The part is the carrier for two brake linings in a servo motor's holding brake. The linings are rings of 123 mm outside and 97 mm inside diameter, 2 mm thick, bonded one to each side; the lined disc must be 7 mm thick. It passes up to 70 N m to a hub on the shaft and must float along it by a fraction of a millimetre, so that both sides run free when the brake opens. The hub has 24 straight teeth from 32.5 to 35.5 mm radius, 5.4 mm wide at the root and 3.2 at the tip. At assembly the disc first passes over a bearing 62 mm across, and then has to find the hub's teeth unseen, from one side. The teeth are chamfered there, down to 33 mm radius at the hub's end. Until they engage, the brake is held open and only three evenly spaced spacers of 10 mm diameter, whose inner sides lie 62.5 mm from the axis, keep the disc near the centre. 8,000 motors a year each take one.

Two 2 mm linings in a 7 mm pack leave 3 mm for the carrier. That is thin enough to blank, spline and all, in one tool. S355 gives the teeth more strength than plain mild steel.

The load on them is small: 70 N m at 34 mm radius is 2,060 N, or 86 N a tooth, about 17 MPa on what the chamfer leaves of the flanks if all share it. The outside matches the linings at 123 mm.

The spline follows the hub's with about 0.26 mm of play across each tooth. That lets the disc slide, and costs 0.44° of rock. Its inner tips lie at 32.65 mm radius, so the bearing passes with 1.6 mm to spare.

A 2.7 mm chamfer on the side where the hub enters helps the teeth find each other. Between its spacers the disc can lie 2 mm off centre. The chamfer opens to 35.35 mm radius, so it catches the hub's end up to 2.35 mm off; one of 0.6 mm would catch it only within 0.25 mm. It takes 3.6 of the 8.6 mm² on which each flank would bear, which the small load allows. It is turned after blanking. Grit blasting then gives the linings' glue a good hold.

The part in CadQuery (millimetres):

```python
"""Friction disc. The steel carrier of the two linings. Its spline passes over the rear bearing, and is chamfered where the hub enters."""

import math
import cadquery as cq

LINING_R, CARRIER_T, DISC_LEAD = (48.5, 61.5), 3, 2.7  # the lead catches the hub's end with the disc 2 mm off centre
SPLINE_TEETH, SPLINE_R, SPLINE_TOOTH, SPLINE_PLAY = 24, (32.5, 35.5), (5.4, 3.2), 0.15


def polar(radius, angle):
    return radius * math.cos(math.radians(angle)), radius * math.sin(math.radians(angle))


def spline_outline(play=0.0):
    (root, tip), (wide, narrow) = SPLINE_R, SPLINE_TOOTH
    flank = [(root + play, -wide / 2 - play / 2), (tip + play, -narrow / 2 - play / 2), (tip + play, narrow / 2 + play / 2), (root + play, wide / 2 + play / 2)]
    return [polar(r, 360 / SPLINE_TEETH * k + math.degrees(across / r)) for k in range(SPLINE_TEETH) for r, across in flank]


def friction_disc_blank():
    return (
        cq.Workplane("XY")
        .circle(LINING_R[1])
        .polyline(spline_outline(SPLINE_PLAY))
        .close()
        .extrude(CARRIER_T)
    )


tips = SPLINE_R[0] + SPLINE_PLAY
lead = cq.Workplane(obj=cq.Solid.makeCone(tips + DISC_LEAD, tips - DISC_LEAD, 2 * DISC_LEAD))
disc = friction_disc_blank().cut(lead)

result = disc
```
